This part joins a track's drive wheel to its gearmotor. Measure everything along the shaft from the gearbox face.

- Shaft: 4 mm diameter, ending at 12 mm with a 0.6 mm chamfer. A flat, 1.5 mm from the axis, covers the last 8 mm.
- A fixed plate, with flush screws near the shaft, reaches out to 3 mm. Nothing that turns may touch it.
- Wheel: inner face at 13 mm, 8 mm thick, bore 7.99 mm. It has four M4 clearance holes, 8 mm from the axis and a quarter turn apart; two opposite ones take the screws.

The wheel must land at 13 mm without shims, because it has to line up with the idler. Torque is 0.15 N m in steady pushing and 0.59 N m when the motor stalls, with up to 22 N of track pull across the shaft. Dry sand gets everywhere. The wheel comes off for track repairs while the hub stays on. We need 20 a year.

The wheel's position along the shaft is the main demand, so the bore is blind: 8 mm deep, with the shaft's end seated on its floor. That puts the hub's inner end at 4 mm, 1 mm clear of the plate, and its wheel face at 13 mm.

It is turned from 6061 bar. A 24 mm flange, 7 mm thick, leaves 2 mm of metal outside the two tapped M4 holes. At stall each of those screws carries 0.59 N m / 16 mm = 37 N. A spigot of 7.95 mm, 5 mm long, centres the wheel with 0.04 mm of play.

An M3 set screw bears on the flat, 9 mm from the gearbox, and stands at right angles to the wheel screws so that the holes do not meet. The bore is reamed to 4 mm except for its last 0.5 mm, which stays at 3.8 mm; the shaft's chamfer clears it. Towards the motor the hub narrows to a 12 mm sleeve.

The model, in CadQuery:

```python
"""Drive hub. z = 0 is its inner end, 4 mm from the gearbox face, and z points toward the wheel."""

import cadquery as cq

GRID = 8
M4, M3 = 4, 3
BEAM_T = 8
EDGE_BREAK = 0.3
WHEEL_W = 8
TRACK_X = 73
WHEEL_IN = TRACK_X - WHEEL_W / 2
FRAME_IN = 48
FRAME_OUT = FRAME_IN + BEAM_T
SHAFT_D = 4
SHAFT_L = 12
PLATE_T = 3
MOTOR_X = FRAME_OUT
HUB_D = 12
HUB_FLANGE_D = 24
HUB_FLANGE = 7
HUB_SPIGOT_D = 7.95
HUB_SPIGOT = 5
HUB_SET_AT = 5
HUB_GAP = 1  # the hub runs clear of the motor plate and its screws
HUB_X = MOTOR_X + PLATE_T + HUB_GAP
HUB_SLEEVE = WHEEL_IN - HUB_FLANGE - HUB_X
HUB_DEPTH = MOTOR_X + SHAFT_L - HUB_X  # the shaft's end seats on the floor of the bore, which puts the wheel in line with the idler
HUB_PILOT_D, REAMER_SHORT = 3.8, 0.5


def turned(profile):
    """A solid of revolution about z from corners (radius, z)."""
    return cq.Workplane("XZ").polyline(profile).close().revolve(360, (0, 0, 0), (0, 1, 0))


c, flange, face = EDGE_BREAK, HUB_SLEEVE, HUB_SLEEVE + HUB_FLANGE
end = face + HUB_SPIGOT
body = turned([(SHAFT_D / 2 + c, 0), (HUB_D / 2 - c, 0), (HUB_D / 2, c), (HUB_D / 2, flange), (HUB_FLANGE_D / 2 - c, flange), (HUB_FLANGE_D / 2, flange + c),
               (HUB_FLANGE_D / 2, face - c), (HUB_FLANGE_D / 2 - c, face), (HUB_SPIGOT_D / 2, face), (HUB_SPIGOT_D / 2, end - c), (HUB_SPIGOT_D / 2 - c, end),
               (0, end), (0, HUB_DEPTH), (HUB_PILOT_D / 2, HUB_DEPTH), (HUB_PILOT_D / 2, HUB_DEPTH - REAMER_SHORT), (SHAFT_D / 2, HUB_DEPTH - REAMER_SHORT), (SHAFT_D / 2, c)])
wheel_holes = cq.Workplane("XY", origin=(0, 0, face)).pushPoints([(0, -GRID), (0, GRID)]).circle(M4 / 2).extrude(-HUB_FLANGE)
set_screw = cq.Workplane("YZ", origin=(0, 0, HUB_SET_AT)).circle(M3 / 2).extrude(HUB_FLANGE_D)

result = body.cut(wheel_holes).cut(set_screw)
```
